Grippers are bolted to the last turning face of a robot arm and changed often. This part is that face.

- Gear side, the datum: output disc Ø78 with twelve M5 threads, 13 deep, on Ø62. A grease plug at its centre takes a 5 mm key and must stay reachable.
- The gear's fixed case, Ø88, ends 5 mm behind the datum and must not be touched.
- Tool side: a face 25 mm ahead of the datum, with the 40 mm hole circle of ISO 9409-1. That means M6 threads, one Ø6 H7 dowel hole on the circle and a Ø25 H7 pilot.
- Load: 35 kg, centred 100 mm ahead of the face and 100 mm off the axis; the drive's peak torque is 127 N m.
- Coolant splashes; repeated screwing and unscrewing.
- 300 a year.

Threads that are used again and again, and a pilot that must stay round, ask for steel. The flange is turned from quenched and tempered 42CrMo4 and blackened.

A recess 3 mm deep fits over the Ø78 output disc and centres the flange, leaving 2 mm to the fixed case. The Ø25 pilot runs right through, so the grease plug is reached without taking the flange off.

Twelve M5 screws go in from the tool side, sunk 6 mm so that a gripper sits flat. At 9 kN each they hold 12 × 9 × 0.15 × 31 mm = 500 N m by friction, four times the peak.

The 40 mm circle is divided in eight: one place for the dowel and seven for M6 threads 10 mm long. Between these and the counterbores 3 mm of steel remain.

The rear disc is Ø108 and the tool face Ø84.

CAD program (CadQuery, mm):

```python
"""Tool flange. z = 0 is its rear rim; the gear's output disc, the datum, bears at z = 3, and the tool face is z = 28."""

import math
import cadquery as cq

LEAD = 0.5  # lead-in chamfer of seats and spigots
POINT = math.tan(math.radians(20))  # of a 140 degree drill

WRIST_R = 54
OUTPUT_D = 78
FLANGE_LENGTH, FLANGE_DISC, FLANGE_FACE_D = 28, 18, 84


def round_tool(corners):
    """Revolves (radius, height) corners about z."""
    return cq.Workplane("XZ").polyline(corners).close().revolve(360, (0, 0), (0, 1))


outside = [
    (WRIST_R - LEAD, 0),
    (WRIST_R, LEAD),
    (WRIST_R, FLANGE_DISC - 1),
    (WRIST_R - 1, FLANGE_DISC),
    (FLANGE_FACE_D / 2, FLANGE_DISC),
    (FLANGE_FACE_D / 2, FLANGE_LENGTH - 1),
    (FLANGE_FACE_D / 2 - 1, FLANGE_LENGTH),
]
inside = [
    (OUTPUT_D / 2 + LEAD, 0),
    (OUTPUT_D / 2, LEAD),
    (OUTPUT_D / 2, 3),
    (12.5, 3),
    (12.5, FLANGE_LENGTH - LEAD),
    (12.5 + LEAD, FLANGE_LENGTH),
]

# M6 thread, 10 long, in a 5 mm core hole
thread = round_tool([(0, 0), (3, 0), (3, -10), (2.5, -10), (2.5, -13), (0, -13 - 2.5 * POINT)]).val()
dowel = round_tool([(0, 0), (3, 0), (3, -10), (0, -10 - 3 * POINT)]).val()

result = (
    round_tool([*outside, *inside[::-1]])
    .faces(">Z")
    .workplane(origin=(0, 0, FLANGE_LENGTH))
    # M5 screws into the gear's output disc
    .polarArray(31, 15, 360, 12)
    .cboreHole(5.5, 10, 6)
    # tool threads, with the dowel in the eighth place
    .polarArray(20, 135, 270, 7)
    .cutEach(lambda loc: thread.moved(loc), True)
    .pushPoints([(0, 20)])
    .cutEach(lambda loc: dowel.moved(loc), True)
)
```
